- Part: the centre of a toy robot's wheel, pushed onto the axle by a child and pulled off again. Depths are measured inward from the wheel's outer face.
- Axle end: a hexagon peg that grips in a socket 4.4 mm across flats. It reaches from 10.7 mm deep, where a 5 mm round journal begins, to 4.7 mm deep. The hub must stop it there.
- Gearbox: its bearing boss ends 11.0 mm deep and must not rub. The axle has 0.2 mm of end play each way.
- Spokes: four separate bars on the outside, each held by a pin on a circle of 10.9 mm radius, 90 degrees apart. The pins grip in round 4.9 mm holes and enter 4.8 mm.
- Around it: the wheel's ring, with a bore of 39 mm.
- Loads: 15 N radially, 2.5 mm deep; 9 mN m of torque; up to 30 N to push in a pin.
- Visible from outside. 300,000 a year.

ABS suits a visible piece with push fits, because it is tough and springs back. The hub is injection moulded as a shallow cup: a 1.2 mm front wall and a 5 mm deep rim, 32.6 mm across, well inside the ring.

A central boss reaches back to 10.7 mm, which leaves 0.3 mm to the gearbox, and 0.1 mm when the axle has slid that way through its end play. It holds the 4.4 mm hexagon socket, 6 mm deep. Only the inner 3 mm are parallel; the rest opens slightly toward the mouth, so the core pin releases. In front of the socket the hole narrows to 3.4 mm across flats. The step stops the axle, so the child can't push the wheel on too far.

The four pin holes run through bosses as deep as the rim, to hold the pins square. Each boss is tied outward to the rim, since a free-standing tube would lean when a pin is pressed in at 30 N. About 1.2 mm of wall surrounds each hole, except toward the rim, where the tie makes it 3 mm solid. A narrower tie would leave slivers of mould steel only about 0.5 mm thick beside it. The solid part cools last and may leave a faint sink mark on the rim, behind the spoke. The chamfered rim and two fine grooves are for looks.

CAD program (CadQuery, mm):

```python
"""Hub disc. Outer face on z = 0."""

import math
import cadquery as cq

DRAFT = 1
LEAN = math.tan(math.radians(DRAFT))
GRIP = 3  # the longest seat that one mould half forms without draft
WALL = 1.2
LEAD_IN = 0.3
KIT_HOLE = 4.9
KIT_BOSS_R = 3.7
RING_W = 5
WHEEL_Y = 25  # outer face of ring and hub; this and JOURNAL_END are measured from the robot's middle plane
SECTORS = 4
SECTOR_ANGLE = 360 / SECTORS
HUB_R, HUB_CHAMFER = 16.3, 1
HUB_GROOVE_R, HUB_GROOVE = (12.3, 14.4), 0.3
HUB_PIN_R = 10.9
HUB_T, HUB_BOSS_R = 1.2, 3.9
HUB_EYE_FLATS = 3.4
DRIVE_FLATS, DRIVE_L, HUB_GAP = 4.4, 6, 0.3  # the axle's socket behind the eye, and the hub's gap to the gearbox
JOURNAL_END = 14


def turned(profile):
    """A solid of revolution about z from (radius, z) points."""
    return cq.Workplane("XZ").polyline(profile).close().revolve(360, (0, 0, 0), (0, 1, 0))


def through_hole(d, length, mouth=LEAD_IN):
    """The room of a hole from z = 0 to length, with both mouths chamfered."""
    return turned([(0, 0), (d / 2 + mouth, 0), (d / 2, mouth), (d / 2, length - mouth), (d / 2 + mouth, length), (0, length)])


def hexagon(flats):
    """The corners of a hexagon, with one on +y."""
    r = flats / 2 / math.cos(math.radians(30))
    return [(r * math.cos(math.radians(a)), r * math.sin(math.radians(a))) for a in range(30, 390, 60)]


def at_pins(body):
    """A copy of the body at each pin."""
    pins = cq.Workplane("XY").polarArray(HUB_PIN_R, SECTOR_ANGLE / 2, 360, SECTORS)
    return pins.eachpoint(lambda loc: body.val().moved(loc))


boss_end = JOURNAL_END + HUB_GAP - WHEEL_Y
hub = turned([(0, 0), (HUB_R - HUB_CHAMFER, 0), (HUB_R - RING_W * LEAN, -HUB_CHAMFER), (HUB_R, -RING_W), (HUB_R - WALL, -RING_W), (HUB_R - WALL - RING_W * LEAN, -HUB_T),
              (HUB_BOSS_R, -HUB_T), (HUB_BOSS_R + boss_end * LEAN, boss_end), (0, boss_end)])

pin_boss = cq.Workplane("XY", origin=(0, 0, -HUB_T)).circle(KIT_BOSS_R).extrude(HUB_T - RING_W, taper=DRAFT)
pin_web = (
    cq.Workplane("XY", origin=((KIT_BOSS_R + 0.8) / 2, 0, -HUB_T))
    .rect(KIT_BOSS_R + 0.8, 1.5 * KIT_BOSS_R)
    .extrude(HUB_T - RING_W, taper=DRAFT)
)
hub = hub.union(at_pins(pin_boss.union(pin_web)))

for r in HUB_GROOVE_R:
    hub = hub.cut(turned([(r - HUB_GROOVE, 0.1), (r, -HUB_GROOVE), (r + HUB_GROOVE, 0.1)]))
hub = hub.cut(at_pins(through_hole(KIT_HOLE, RING_W).translate((0, 0, -RING_W))))

# the eye, and behind it the larger socket on whose floor the axle stops
hub = hub.cut(cq.Workplane("XY").polyline(hexagon(HUB_EYE_FLATS)).close().extrude(boss_end + DRIVE_L, taper=DRAFT))
drive = cq.Workplane("XY", origin=(0, 0, boss_end + DRIVE_L - GRIP)).polyline(hexagon(DRIVE_FLATS)).close().extrude(GRIP)
mouth_flats = DRIVE_FLATS + 2 * (DRIVE_L - GRIP) * math.tan(math.radians(DRAFT / 2))
drive_mouth = (
    cq.Workplane("XY", origin=(0, 0, boss_end))
    .polyline(hexagon(mouth_flats))
    .close()
    .workplane(offset=DRIVE_L - GRIP)
    .polyline(hexagon(DRIVE_FLATS))
    .close()
    .loft(ruled=True)
)
hub = hub.cut(drive).cut(drive_mouth)
hub = hub.faces("<Z").edges("not %CIRCLE").chamfer(LEAD_IN)

result = hub
```
